Where a metal socket passes through a switch's front panel, this part joins the two electrically all round, so that the gap does not radiate.

- Socket: a tube 14.5 x 12.25 mm outside, with corners of 0.5 radius. Measure x in from its mouth.
- Panel: 1 mm sheet at x 3.5 to 4.5, cutout 15.15 x 12.9, centred on the tube to within 0.1.
- Motion: the socket is pushed through the panel from behind, mouth first, and may be drawn back for repair.
- Room: a plate under the tube begins at x 7.1.
- Contact on all four sides, with gaps under 5 mm between contacts.
- Indoor, dry air.
- 200,000 a year.

The panel leaves (15.15 − 14.5)/2 = 0.325 mm a side, and 0.1 less where the tube sits off centre. Fingers for so small a gap must be thin: spring steel 301, 0.05 mm.

There are 22 of them, six on roof and floor and five on each side, up to 1.95 wide with 0.5 slots. Each is a bow 0.49 proud, so the cutout flattens it by 0.17. The rear ends are free to slide on the tube as the bows flatten. Both ends of a bow slope down to the tube, so it passes the panel in either direction.

The stress is estimated at 690 MPa, and 1,100 at the worst offset; this needs a test.

A flat band at the mouth is welded to the tube. The strip is slit and bowed in a progressive die, then wrapped on a mandrel. Only the first 0.6 mm runs round the corners, and the seam is underneath.

The part in FreeCAD (millimetres):

```python
"""Spring collar."""

import math

import FreeCAD as App
import Part
from FreeCAD import Vector

NEAR, FAR = -1, 1
PORT_PITCH = 14.25
SHEET, BEND_R = 0.25, 0.25  # the socket's wall, and the inside radius of its corners
CORNER = BEND_R + SHEET
PORT_W = PORT_PITCH - SHEET  # inside width of the socket; sockets side by side stand 16 or more apart, for their fingers
LENGTH, WIDTH, HEIGHT = 61.6, PORT_W + 2 * SHEET, 12.25
SEAM = 0.2  # gap where a tube closes
THROUGH = 1.6  # a cut this deep passes all sheets of one wall
NECK = 0.1
COLLAR_T, BAND, BRIDGE = 0.05, 1.4, 0.6
FINGER_PITCH, FINGER_SLOT = 2.45, 0.5
FINGERS_ACROSS, FINGERS_UP = 6, 5
FINGER_RUNS = [BAND + 2 * NECK, (13, 0.5), 1.45, (-26, 4), 1.45, (13, 0.5), NECK]  # band, bow and toe

ORIGIN, X_AXIS = Vector(0, 0, 0), Vector(1, 0, 0)


def strip_path(runs, t):
    """Middle line of a formed strip, setting out along x: a number is a straight, a pair a bend (angle, inside radius).

    Gives (x, z, heading) at the start, and at the middle and end of each run.
    """
    x, z, heading = 0, 0, 0
    stations = [(x, z, heading)]
    for run in runs:
        if isinstance(run, tuple):
            turn = math.radians(run[0]) / 2
            step = 2 * (run[1] + t / 2) * math.sin(abs(turn) / 2)
        else:
            turn, step = 0, run / 2
        for _ in range(2):
            x += step * math.cos(heading + turn / 2)
            z += step * math.sin(heading + turn / 2)
            heading += turn
            stations.append((x, z, heading))
    return stations


def strip(runs, t, width):
    """A formed strip, lying on z = 0; positive angles bend it up."""
    stations = strip_path(runs, t)
    lower, upper = [
        [Vector(x - offset * math.sin(a), -width / 2, t / 2 + z + offset * math.cos(a)) for x, z, a in stations]
        for offset in (-t / 2, t / 2)
    ]

    def trace(points, runs):
        edges = []
        for run, start, middle, end in zip(runs, points[0::2], points[1::2], points[2::2]):
            if isinstance(run, tuple):
                edges.append(Part.Arc(start, middle, end).toShape())
            else:
                edges.append(Part.LineSegment(start, end).toShape())
        return edges

    outline = trace(lower, runs) + [Part.LineSegment(lower[-1], upper[-1]).toShape()]
    outline += trace(upper[::-1], runs[::-1]) + [Part.LineSegment(upper[0], lower[0]).toShape()]
    return Part.Face(Part.Wire(outline)).extrude(Vector(0, width, 0))


def rounded_bar(length, width, height, r, middle):
    """A solid bar along x, with rounded corners."""
    bar = Part.makeBox(length, width, height, Vector(0, -width / 2, middle - height / 2))
    corners = [e for e in bar.Edges if abs(e.tangentAt(e.FirstParameter).x) > 0.9]
    return bar.makeFillet(r, corners)


def tube(length, width, height, t, inside_r, middle=HEIGHT / 2):
    """A tube along x, with rounded corners."""
    inside = rounded_bar(length, width - 2 * t, height - 2 * t, inside_r, middle)
    return rounded_bar(length, width, height, inside_r + t, middle).cut(inside)


def finger_row(span, count):
    """One wall's band and bowed fingers, lying on z = 0."""
    slots = []
    for i in range(count - 1):
        y = (i - (count - 2) / 2) * FINGER_PITCH
        slots.append(Part.makeBox(LENGTH, FINGER_SLOT, HEIGHT, Vector(BAND, y - FINGER_SLOT / 2, -HEIGHT / 2)))
    return strip(FINGER_RUNS, COLLAR_T, span).cut(slots)


across, up = finger_row(WIDTH - 2 * CORNER, FINGERS_ACROSS), finger_row(HEIGHT - 2 * CORNER, FINGERS_UP)

walls = [
    across.translated(Vector(0, 0, HEIGHT)),
    across.rotated(ORIGIN, X_AXIS, 180),
]
for side in (NEAR, FAR):
    walls.append(up.rotated(ORIGIN, X_AXIS, -90 * side).translated(Vector(0, side * WIDTH / 2, HEIGHT / 2)))

collar = tube(BRIDGE, WIDTH + 2 * COLLAR_T, HEIGHT + 2 * COLLAR_T, COLLAR_T, CORNER).multiFuse(walls)
collar = collar.cut(Part.makeBox(2 * BAND, SEAM, THROUGH, Vector(-BAND, -SEAM / 2, -THROUGH / 2)))

result = collar.removeSplitter()
Part.show(result)
```
